Design the rear closure of a tubular gripper shank. It backs up a long spring and is the way in for service. The datum is the tube's rear face, counted inwards.

- Tube: 19.95 mm outside, M18 × 0.75 inside to a depth of 6 mm.
- Spring guide: an acetal pin with a flange 13.9 mm across and 2 mm thick. The flange's inner face must lie at 5 mm, on the tube's axis.
- The spring presses on the flange with 20 to 43 N.
- At the end of its travel a nut on the sliding stem, 17.1 mm outside and 12 mm inside, must land on that flange and on nothing harder.
- The robot's clamp slides over this end, so nothing may be wider than the tube or stand out more than 2 mm.
- It must come out with a common hand tool.
- 600 are needed each year.

The spring load is small; position and access decide the shape. I turn the plug from 6061-T6, with thread, rim and flange seat in one holding, and anodise it.

A rim 1 mm thick and 19.3 mm across stops on the tube's end and fixes the depth. The plug reaches 4.5 mm into the tube, with a 1.5 mm relief behind the rim so that the thread can run out.

The seat is 14 mm across and 1.5 mm deep. Its floor lies 3 mm inside the tube, which brings the 2 mm flange to the required 5 mm. The flange stands 0.5 mm above the plug, so the nut lands on acetal and misses the metal.

For the tool there is a 6 mm hexagon. It goes right through, so the broach can run out. It measures 6.9 mm over its corners, and the flange covers it.

CAD program (OpenSCAD, mm):

```openscad
// End plug. z = 0 is the rim's outer face and z runs into the tube, whose rear face lies at z = 1.

$fn = 96;
eps = 0.01;

EDGE = 0.3;  // edge break and lead-in
LEAD_IN = 0.5;
FINE_RELIEF = 1.5;

// M18 x 0.75; the stem is serviced from this end
PLUG_THREAD = 18;
PLUG_L = 5.5;
PLUG_RIM_D = 19.3;
PLUG_RIM = 1;
PLUG_KEY = 6;

PAD_T = 2;
PAD_SEAT = 14;
SEAT_Z = 6;

// A round piece from its half section (radius, z).
module turned(points) {
    rotate_extrude()
        polygon(points);
}

// Hexagon socket, running down from z = 0.
module hex_socket(across, depth) {
    translate([0, 0, -depth])
        cylinder(r = across / 2 / cos(30), h = depth, $fn = 6);
}

module plug() {
    rim = PLUG_RIM_D / 2;
    thread = PLUG_THREAD / 2;
    root = PLUG_THREAD / 2 - LEAD_IN;
    seat = PAD_SEAT / 2;
    start = PLUG_RIM + FINE_RELIEF;

    difference() {
        turned([
            [0, 0], [rim - EDGE, 0], [rim, EDGE], [rim, PLUG_RIM],
            [root, PLUG_RIM], [root, start], [thread, start],
            [thread, PLUG_L - LEAD_IN], [root, PLUG_L],
            [seat + EDGE, PLUG_L], [seat, PLUG_L - EDGE],
            [seat, SEAT_Z - PAD_T], [0, SEAT_Z - PAD_T]
        ]);
        translate([0, 0, PLUG_L])
            hex_socket(PLUG_KEY, PLUG_L + eps);
    }
}

plug();
```
